This sleeve slides down a pipette's cone and pushes the disposable tip off. Heights are from the handle's lower rim, negative below it.

- Tip: upper rim at −100 mm, 4.0 to 5.7 mm diameter.
- Cone inside: 3.7 mm across at −98 mm, 5.8 mm at −71 mm, 6.7 mm at −19.5 mm, 10.4 mm at −11 mm; a hexagon, 11.2 mm across flats, from −9 to 8 mm; then an 18 mm flange, which stops the sleeve at 8 mm.
- Handle's mouth: 10.25 mm from the axis in front, 17.1 mm behind.
- Pusher, behind: its foot stands at 8.2 mm and presses down. Its two prongs, 6.0 mm over their outsides and 13.3 to 16.2 mm out, carry 0.8 mm barbs with raked tops at 2.5 mm, and pull the sleeve back.

Travel 7 mm; 25 N on the tip. Up to −32 mm it must enter a 10 mm tube. Wiped with ethanol; 50,000 a year.

The sleeve has to be slim below and wide above, where it meets the pusher. I mould it in polypropylene on one long core, which asks for a steady taper inside.

The lower end stands at −98 mm, 2 mm above the tip, and the pusher has 0.2 mm of play above the collar, so 4.8 mm of its travel pushes. It is 5.4 mm across with a wall of 0.7 mm. Its end face meets the tip's rim on about 4.8 mm², so 25 N makes 5 MPa. The bore follows the cone with 0.2 mm a side along the shank. Outside, the sleeve grows to 9 mm at −19.5 mm and stays under that where it enters a tube.

Above, a bell opens round the hexagon. Its wall is 1.2 mm there, but thins to 0.66 mm behind, where the bell leaves the neck. A drop-shaped collar continues 8 mm into the handle, so 1 mm stays inside at full travel.

At the back a 6.4 mm notch with a chamfered mouth takes the prongs. The collar is cut away below 2.5 mm at the same 12° rake as the barbs, so they hold when pulled.

The part in CadQuery (millimetres):

```python
"""Ejector sleeve."""

import math
import cadquery as cq

DRAFT = 0.5
SLOPE = math.tan(math.radians(DRAFT))
FACETS = 10
FACET = 360 / FACETS
BACK_ANGLE = 44
MOUTH_Z = 11
WALL = 1.5
PLAY = 0.2
CARRIER_Z = MOUTH_Z - WALL
NOSE_Z, NOSE_D, NOSE_TAPER = -109.5, 2.5, 3  # seat for universal 10 microlitre tips, 6 degrees included
SHANK_Z, SHANK_D = -71, (5.8, 6.7)  # there, and at the sleeve's neck
SLEEVE_Z, SWELL_Z, NECK_Z, BELL_Z, COLLAR_Z = -98, -65, -19.5, -12.5, CARRIER_Z - WALL
SLEEVE_END_D, SLEEVE_EDGE, NECK_D, BELL, BELL_WALL, BELL_ROUND, COLLAR = 5.4, 0.35, 9, (8, 9.5, 12.5), 1.2, 4, (9.2, 13.3, 16.3)
PRONG_Y = 3
LATCH_Z = 2.5
NOTCH_X = 12.7
RAKE = math.tan(math.radians(12))


def polar(r, angle):
    return r * math.cos(math.radians(angle)), r * math.sin(math.radians(angle))


def drop(z, r, corner_x, back_x, inset=0):
    """Round in front, two flats parallel to the handle's side facets, and from their corners a blunt, rounded back."""
    (c, s), (back_c, back_s) = polar(1, 2 * FACET), polar(1, BACK_ANGLE)
    slant = corner_x * back_c + (r - corner_x * c) / s * back_s - inset
    r, back_x = r - inset, back_x - inset
    corner_x = (slant * s - r * back_s) / (back_c * s - c * back_s)
    centre = (back_x - slant) / (1 - back_c)
    side = [(r * c, r * s), (corner_x, (r - corner_x * c) / s), (centre + (back_x - centre) * back_c, (back_x - centre) * back_s)]
    other = [(x, -y) for x, y in side]
    return (
        cq.Workplane("XY", origin=(0, 0, z))
        .moveTo(*side[0])
        .threePointArc((-r, 0), other[0])
        .lineTo(*other[1])
        .lineTo(*other[2])
        .threePointArc((back_x, 0), side[2])
        .lineTo(*side[1])
        .close()
        .val()
    )


def nose_r(z):
    return NOSE_D / 2 + (z - NOSE_Z) * math.tan(math.radians(NOSE_TAPER))


def latch_notch():
    top = cq.Plane(origin=(NOTCH_X + 2.5, 0, COLLAR_Z), xDir=(1, 0, 0), normal=(0, 0, -1))
    notch = cq.Workplane()
    for flare, depth, taper in ((0, COLLAR_Z - LATCH_Z, DRAFT), (0.5, 1, 30)):  # its mouth is chamfered
        notch = notch.union(
            cq.Workplane(top).rect(5 + 2 * flare, 2 * (PRONG_Y + PLAY + flare)).extrude(depth, taper=taper)
        )
    return notch


def bell(r, inset, top):
    """The sleeve's bell: from a circle at the neck to the drop outline."""
    turns = (72, 288, 312, 330, 390, 408, 432)  # the circle has an arc for each edge of the drop
    circle = cq.Workplane("XY", origin=(0, 0, NECK_Z)).moveTo(*polar(r, turns[0]))
    for a, b in zip(turns, turns[1:]):
        circle = circle.threePointArc(polar(r, (a + b) / 2), polar(r, b))
    drops = [drop(z, *BELL, inset - (z - BELL_Z) * SLOPE) for z in (BELL_Z + 0.4 * inset, top)]
    body = cq.Solid.makeLoft([circle.close().val(), *drops], True)
    return (
        cq.Workplane(obj=body)
        .edges()
        .filter(lambda e: BELL_Z - 0.1 < e.Center().z < BELL_Z + 1)
        .fillet(BELL_ROUND - inset)
    )


neck, end, swell = NECK_D / 2, SLEEVE_END_D / 2, NECK_D / 2 - (NECK_Z - SWELL_Z) * SLOPE
bore, recess = SHANK_D[1] / 2 + PLAY, COLLAR[0]

shank = (
    cq.Workplane("XZ")
    .moveTo(end, SLEEVE_Z)
    .lineTo(0, SLEEVE_Z)
    .lineTo(0, NECK_Z)
    .lineTo(neck, NECK_Z)
    .lineTo(swell, SWELL_Z)
    .tangentArcPoint((end, SLEEVE_Z), relative=False)
    .close()
)
section = shank.val().fillet2D(SLEEVE_EDGE, shank.vertices("<Z").vertices(">X").vals())
collar = cq.Solid.makeLoft([drop(0, *COLLAR, COLLAR_Z * SLOPE), drop(COLLAR_Z, *COLLAR)], True)
channel = (
    cq.Workplane("XZ")
    .polyline([
        (0, SLEEVE_Z),
        (nose_r(SLEEVE_Z) + 0.12, SLEEVE_Z),
        (SHANK_D[0] / 2 + PLAY, SHANK_Z),
        (bore, NECK_Z),
        (0, NECK_Z),
    ])
    .close()
    .revolve(360, (0, 0), (0, 1))
)
sleeve = (
    cq.Workplane("XZ")
    .add(section)
    .toPending()
    .revolve(360, (0, 0), (0, 1))
    .union(bell(neck, 0, 0))
    .union(cq.Workplane(obj=collar))
    .cut(bell(bore, BELL_WALL, COLLAR_Z))
    .cut(channel)
)

# Notch for the pusher's prongs, and the recess in which their barbs catch
barb_z = LATCH_Z + (recess - PRONG_Y) * RAKE
barbs = (
    cq.Workplane("YZ", origin=(NOTCH_X, 0, 0))
    .polyline([
        (-recess, 0),
        (recess, 0),
        (recess, barb_z),
        (PRONG_Y, LATCH_Z),
        (-PRONG_Y, LATCH_Z),
        (-recess, barb_z),
    ])
    .close()
    .extrude(5)
)
sleeve = sleeve.cut(latch_notch()).cut(barbs)

result = sleeve
```
